This is the side wall of a gantry's box beam, on the side where a carriage runs. One per machine, twelve a year.

Datum is the middle of the wall. It stands between two 12 mm chords whose inner faces are 376 mm apart, and between end flanges 5,630 mm apart. Outside, it carries bars 35 mm thick for two rails, at 145 mm above and below the middle, and for a rack at 50 mm above. Their screw holes end inside the bars. Inside, a rib runs behind each rail, and diaphragms stand every 560 mm. A bracket for a buffer is welded on outside, 2,662 mm to either side and 40 mm below the middle. Cables leave the beam through the opposite wall.

The beam carries up to 10 kN of shear at an end and 2 kN m of torque; the box is about 330 by 390 mm between wall centres. After welding, the outside bars are milled, so the wall mustn't spring under the cutter.

Everything attached to this wall is welded on, and the screws stop in the bars outside. So it can be a plain rectangle, 5,630 by 376 mm, without a single hole. That also keeps the box closed, which is where its stiffness against torque comes from.

I cut it by laser from S355, 12 mm thick like the chords, so that both sides of each long corner weld heat and shrink alike. Strength doesn't decide the thickness. Half of 10 kN over 12 × 376 mm is 1.1 MPa, and the torque adds 2 × 10⁶ / (2 × 330 × 390 × 12) = 0.65 MPa. What counts is a wall that backs the bars firmly during milling, together with the ribs and diaphragms behind it.

The model, in CadQuery:

```python
"""Far web, drawn lying flat: the origin is the middle of its outer face, x runs along the beam, y is up and z points into the box."""

import cadquery as cq

BEAM_L = 5630
BEAM_H = 400
SKIN = 12
WEB_H = BEAM_H - 2 * SKIN

result = cq.Workplane("XY").rect(BEAM_L, WEB_H).extrude(SKIN)
```
